A free-standing operator's console, 655 wide, is closed at both ends by this part. Its outline sets the console's whole profile. Folded front and back sheets of 2 mm run between the two ends.

The profile must hold, with heights from the floor:
1. a lower door 645 high, with its middle at 378;
2. a keyboard flap 254 high, with its middle at 866, upright;
3. above it a screen door 620 high, leaning back 15 to 20 degrees for a standing operator;
4. behind the screen door, 126 of depth for screen and cables;
5. at the foot, a ballast plate 360 deep, so that the console doesn't tip with its doors open.

Limits are 400 deep and 1700 high. People brush past the edges. The shop floor is oily. 200 a year, and left and right should be the same piece.

The contents draw the outline. The front rises upright to 1000, just over the flap's top at 993. From there it leans back 17 degrees for 646, which takes the 620 door with 12 to spare below and 12 above, up to where the top corner's radius begins. The highest point is at about 1617.

The foot is 370 deep for the ballast plate. Above it the back slopes in to a column 135 deep, since the doors there need little room. Behind the screen the back leans out again, to 320 at a height of 1560, and leaves 127 to 140 between the sloping face and the inside of the back sheet.

The part is flat 2 mm DC01, laser-cut. The folded sheets stiffen it once they are welded in. It has no holes or flanges, so one piece serves both ends.

Its rim stays exposed, so the edges are broken by 0.3 on both faces. That protects hands and helps the powder coat to hold. Coating follows welding.

The two top corners are rounded. Left sharp, they would be points of 96 degrees at 1560 and 83 degrees at 1618, about eye height, and the 0.3 wouldn't blunt them. The rear one has a radius of 4, like the outside of the back sheet's bend there, and the upper one a radius of 2, to which the sheets' seam is dressed after welding. Undressed, the front sheet's edge would stand 1 proud of it.

CAD program (build123d, mm):

```python
"""Console side."""

import math
from build123d import *

HERE = Location()


def polar(radius, angle):
    return radius * math.cos(math.radians(angle)), radius * math.sin(math.radians(angle))


SHEET = 2
SHEET_BREAK = 0.3
CONSOLE_KNEE, CONSOLE_LEAN, CONSOLE_HEAD = 1000, 17, 646
CONSOLE_BROW = (polar(CONSOLE_HEAD, CONSOLE_LEAN)[1], CONSOLE_KNEE + polar(CONSOLE_HEAD, CONSOLE_LEAN)[0])
CONSOLE_SIDE = [(0, 0), (370, 0), (370, 115), (135, 330), (135, CONSOLE_KNEE), (320, 1560), CONSOLE_BROW, (0, CONSOLE_KNEE)]
CONSOLE_END = [*CONSOLE_SIDE[:5], (*CONSOLE_SIDE[5], 2 * SHEET), (*CONSOLE_BROW, SHEET), CONSOLE_SIDE[7]]  # rounded at eye height, like the back sheet's bend and the dressed seam


def sketch_plane(axis, at):
    return {"X": Plane.YZ.offset(at), "Y": Plane.XZ.offset(-at), "Z": Plane.XY.offset(at)}[axis]


def push(face, axis, start, end, mode=Mode.ADD, at=HERE):
    way = {"X": Axis.X, "Y": Axis.Y, "Z": Axis.Z}[axis]
    extrude((sketch_plane(axis, start) * face).moved(at), end - start, way.located(at).direction, mode=mode)


def corner(a, b, c):
    """Unit ways into and out of the corner b, and the angle by which the path turns left there."""
    u, v = (Vector(b[:2]) - Vector(a[:2])).normalized(), (Vector(c[:2]) - Vector(b[:2])).normalized()
    return u, v, math.atan2(u.cross(v).Z, u.dot(v))


def outline(points):
    """The face within points (u, v) or (u, v, corner radius)."""
    runs = []
    for a, b, c in zip(points[-1:] + points[:-1], points, points[1:] + points[:1]):
        p, radius = Vector(b[:2]), b[2] if len(b) > 2 else 0
        u, v, turn = corner(a, b, c)
        leg = radius * math.tan(abs(turn) / 2)
        runs.append([p - u * leg, p + (v - u).normalized() * (radius / math.cos(turn / 2) - radius), p + v * leg] if radius else [p])
    arcs = [Edge.make_three_point_arc(*run) for run in runs if len(run) == 3]
    lines = [Edge.make_line(a[-1], b[0]) for a, b in zip(runs, runs[1:] + runs[:1]) if (a[-1] - b[0]).length > 1e-6]
    return Face(Wire(arcs + lines))


def prism(axis, points, start, end, mode=Mode.ADD, at=HERE):
    """Extrudes an outline along an axis. Its points are (y, z) for X, (x, z) for Y and (x, y) for Z."""
    push(outline(points), axis, start, end, mode, at)


def cut_contours(blank, axis):
    """The outline and the shaped openings of the lowest face along an axis, and those of the highest."""
    faces = blank.faces().filter_by(axis).sort_by(axis)
    return [[wire for wire in face.wires() if len(wire.edges()) > 1] for face in (faces[0], faces[-1])]


def side_sheet_blank(points):
    with BuildPart() as part:
        prism("X", points, 0, SHEET)
    return part.part


blank = side_sheet_blank(CONSOLE_END)
axis = Axis.X
size = SHEET_BREAK

with BuildPart() as part:
    add(blank)
    chamfer([edge for wires in cut_contours(part.part, axis) for wire in wires for edge in wire.edges()], size)

result = part.part
```
